Background: a drive in a plastic server tray must be earthed to the bay's metal wall before its connector mates. This part makes that path through the tray's left rail.

Datum, in mm: the rail's inner face; y back from the tray's front; z from mid-height.

- The rail is 2.6 thick. The wall lies 2.9 to 3.4 from the datum face and slides past as the tray goes in.
- Between rail and drive there is 0.2, plus a 0.1 metal sheet against the drive at the front screw. Two M3 screws pass at y 37.3 and 113.9, z −4.5.
- Windows through the rail: y 32.4 to 50 and 87.4 to 105, z −1 to 5.4.
- Front slot: y 23.8 to 24.8, z −6.1 to −2.9, widening by 0.6 above and below from 1.1 deep.
- Rear slot: y 106 to 111.7, z 4.7 to 6.2, reaching 1.5 further back from 1.1 deep.
- It must hold itself until the screws are in.
- 300,000 a year.

The gap allows 0.2 mm, so the part is stamped from 0.2 mm stainless spring steel 301 in a progressive die. Both screws clamp its plate, the rear one straight to the drive and the front one through the metal sheet.

Four tongues, 1.9 mm wide, pass through the windows in two pairs. Their crests reach 3.7 mm from the rail's inner face, so the wall presses them by 0.3 to 0.8 mm. At 0.8 mm the root sees 3 × 190,000 × 0.2 × 0.8 / (2 × 10.8²) = 390 MPa, which hard 301 stands. The tongues' roots enter the bay first and their tips curl back inwards, so they do not snag.

At the rear, a tab with a toe hooks behind the slot's step. At the front, a fork 4 mm across its barbs squeezes through the 3.2 mm slot; its 1 mm slit allows that, and the barbs spread behind the step.

The part in CadQuery (millimetres):

```python
"""Grounding spring."""

from math import cos, radians, sin
import cadquery as cq

LEFT_IN = 2.6
EDGE_R = 0.3
SCREW_Y, SCREW_PITCH, SCREW_Z = 37.3, 76.6, -4.5  # SFF-8201: M3 side holes, 3 above the base of a 15 mm drive
SCREW_HOLES = [(SCREW_Y, SCREW_Z), (SCREW_Y + SCREW_PITCH, SCREW_Z)]
SCREW_CLEAR = 3.4
TONGUE_PITCH = 55
GROUND_T, GROUND_Y, GROUND_Z = 0.2, (32, 117.5), (-7.4, 4.7)
GROUND_WAIST, GROUND_PAD = -2, 75
TONGUE_ROOT, TONGUE_Z = 48.4, [(-0.7, 1.2), (2.8, 4.7)]
TONGUE = [0.4, (-22, 0.8), 9.3, (45, 2), 3.5]
FOOT, FOOT_W, FOOT_SLIT, FOOT_BARB, FOOT_BARB_L = [7, (-80, 0.8), 1.7], 3, 1, 0.5, 1.1  # a barbed fork
CATCH, CATCH_Y, TOE_L, TOE_W = [(90, 1.2), 0.9], (107.5, 111.5), 1.5, 0.8  # a tab whose toe hooks the rear end to the rail


def polar(centre, r, angle):
    return centre[0] + r * cos(radians(angle)), centre[1] + r * sin(radians(angle))


def bent(plane, start, heading, steps, t):
    """The section, on a workplane, of a strip of thickness t whose middle line leaves start along heading."""
    sides, at = ([], []), start
    for step in steps:
        if isinstance(step, tuple):
            angle, r = step[0], step[1] + t / 2
            side = 90 if angle > 0 else -90
            centre = polar(at, r, heading + side)
            marks = [(polar(centre, r, heading - side + a), heading + a) for a in (0, angle / 2, angle)]
        else:
            marks = [(at, heading), (polar(at, step, heading), heading)]
        for edges, way in zip(sides, (90, -90)):
            edges.append([polar(p, t / 2, h + way) for p, h in marks])
        at, heading = marks[-1]

    def draw(section, points):
        return section.threePointArc(*points[1:]) if len(points) == 3 else section.lineTo(*points[1])

    section = plane.moveTo(*sides[1][0][0])
    for points in sides[1]:
        section = draw(section, points)
    section = section.lineTo(*sides[0][-1][-1])
    for points in reversed(sides[0]):
        section = draw(section, points[::-1])
    return section.close()


def ground_outline():
    """The grounding spring's plate without its tongues, as (y, z, corner radius)."""
    (front, rear), (low, high), root = GROUND_Y, GROUND_Z, TONGUE_ROOT + TONGUE_PITCH
    return [(front, low, 1), (rear, low, 1), (rear, high, 1.5), (root, high, 0), (root, GROUND_WAIST, 0.4), (GROUND_PAD, GROUND_WAIST, 0.4),
            (GROUND_PAD, high, 1.5), (TONGUE_ROOT, high, 0), (TONGUE_ROOT, GROUND_WAIST, 0.4), (front, GROUND_WAIST, 1)]


spring = cq.Workplane("YZ").polyline([p[:2] for p in ground_outline()]).close().extrude(GROUND_T)
for y, z, r in ground_outline():
    if r:
        spring = spring.edges(cq.selectors.NearestToPointSelector((GROUND_T / 2, y, z))).fillet(r)
spring = spring.cut(cq.Workplane("YZ").pushPoints(SCREW_HOLES).circle(SCREW_CLEAR / 2).extrude(GROUND_T))

for low, high in TONGUE_Z:
    for shift in (0, TONGUE_PITCH):
        plane = cq.Workplane("XY", origin=(0, 0, low))
        spring = spring.union(bent(plane, (GROUND_T / 2, TONGUE_ROOT + shift), -90, TONGUE, GROUND_T).extrude(high - low))

plane = cq.Workplane("XY", origin=(0, 0, SCREW_Z - FOOT_W / 2))
foot = bent(plane, (GROUND_T / 2, GROUND_Y[0]), -90, FOOT, GROUND_T).extrude(FOOT_W)
tip = foot.faces("<X").val()
normal = tip.normalAt()
barb = (
    cq.Workplane(cq.Plane(origin=tip.Center(), xDir=normal * -1, normal=normal.cross(cq.Vector(0, 0, 1))))
    .workplane(offset=-GROUND_T / 2)
    .polyline([(0, -FOOT_W / 2), (FOOT_BARB_L, -FOOT_W / 2 - FOOT_BARB), (FOOT_BARB_L, FOOT_W / 2 + FOOT_BARB), (0, FOOT_W / 2)])
    .close()
    .extrude(GROUND_T)
)
slit = (
    cq.Workplane("XY")
    .box(2 * LEFT_IN, GROUND_Y[0], FOOT_SLIT)
    .edges("|X")
    .fillet(EDGE_R)
    .translate((0, GROUND_Y[0] / 2, SCREW_Z))
)
spring = spring.union(foot).union(barb).cut(slit)

plane = cq.Workplane("XZ", origin=(0, CATCH_Y[0], 0))
catch = bent(plane, (GROUND_T / 2, GROUND_Z[1]), 90, CATCH, GROUND_T).extrude(CATCH_Y[0] - CATCH_Y[1])
end = catch.faces("<X").val().Center()
toe = (
    cq.Workplane("XY")
    .box(TOE_W, TOE_L, GROUND_T, centered=(False, False, True))
    .translate((end.x, CATCH_Y[1], end.z))
)
result = spring.union(catch).union(toe)
```
